This is the tie-down that users turn by hand to clamp a centrifuge rotor to its drive hub, 300 a year. All depths are below the top of a thrust washer, 30 mm outside and 17 mm bore, on which it presses.

Below the washer is a 17 mm bore. From 42 to 50 mm down, a short M16 x 1.5 thread must keep the undone knob on the rotor, yet leave it free to turn when in use. The bore then opens to 17 mm again. The hub's own M16 x 1.5 thread starts 73 mm down; we want at least ten turns in it, tightened to 5 N m. An 8 mm tommy bar gives the last pull. A 9 mm guide pin with an 8 mm long M6 stud screws into the top. Swinging cups need everything outside 45 mm radius. It gets wiped with ethanol.

Its thread is used every time the rotor is changed, so I turn the knob from 17-4PH and age-harden it against wear. The head is 37 mm across and 42 mm high, with an 8 mm cross hole for the bar 27 mm up.

The stem is 89.5 mm long. That puts 16.5 mm into the hub, which is eleven turns. Only the last 20 mm is threaded; above it the stem is necked to 13 mm, which passes freely through the short retaining thread. When clamped, the thread's upper end is 69.5 mm down, 19.5 mm below that retaining thread. Undoing the hub takes 16.5 mm, so the knob comes free of the hub before it meets the retainer, and then stays on the rotor.

A 16.9 mm shank guides the stem in the 17 mm bore. The tip has a centre for the lathe's tailstock, needed on so long a stem.

The model, in build123d:

```python
"""Knob."""

from math import radians, tan
from build123d import *

YOKE_TOP = 178
DRIVE_ROOF = 128
COLLAR_H = 20
COLLAR_BORE = 17
WASHER_T = 3
KNOB_D = 37
KNOB_H = 42
KNOB_CROWN = 2
KNOB_CHAMFER = 3
BAR_HOLE, BAR_Z = 8, 27
STEM_D, PITCH, SHANK_D, SHANK_L, NECK_D, THREAD_L, TURNS = 16, 1.5, COLLAR_BORE - 0.1, 23, 13, 20, 11  # M16 x 1.5 into the drive hub
CENTRE_DEPTH = 3  # for the lathe's tailstock
KNOB_Z = YOKE_TOP + COLLAR_H + WASHER_T
STEM_L = KNOB_Z - DRIVE_ROOF + TURNS * PITCH
GUIDE_D = 9
STUD_D = 6
STUD_L = 8


def slope(angle):
    return tan(radians(angle))


KNOB = [(STEM_D / 2 - 1, -STEM_L), (STEM_D / 2, 1 - STEM_L), (STEM_D / 2, THREAD_L - STEM_L), (NECK_D / 2, THREAD_L - STEM_L + 3),
        (NECK_D / 2, -SHANK_L - 2), (SHANK_D / 2, -SHANK_L), (SHANK_D / 2, 0), (KNOB_D / 2 - KNOB_CHAMFER, 0), (KNOB_D / 2, KNOB_CHAMFER),
        (KNOB_D / 2, KNOB_H - KNOB_CROWN - 1), (KNOB_D / 2 - 1, KNOB_H - KNOB_CROWN), (GUIDE_D / 2 + 1, KNOB_H)]

with BuildPart() as knob:
    with BuildSketch(Plane.XZ):
        Polygon((0, CENTRE_DEPTH - STEM_L), (CENTRE_DEPTH * slope(30), -STEM_L), *KNOB, (0, KNOB_H), align=None)
    revolve(axis=Axis.Z)
    with Locations((0, 0, KNOB_H)):
        Hole(STUD_D / 2, STUD_L + 2)  # M6
        Hole(2.5, KNOB_H - BAR_Z)
    with Locations(Plane.YZ * Pos(0, BAR_Z)):
        Hole(BAR_HOLE / 2)  # takes a tommy bar

result = knob.part
```
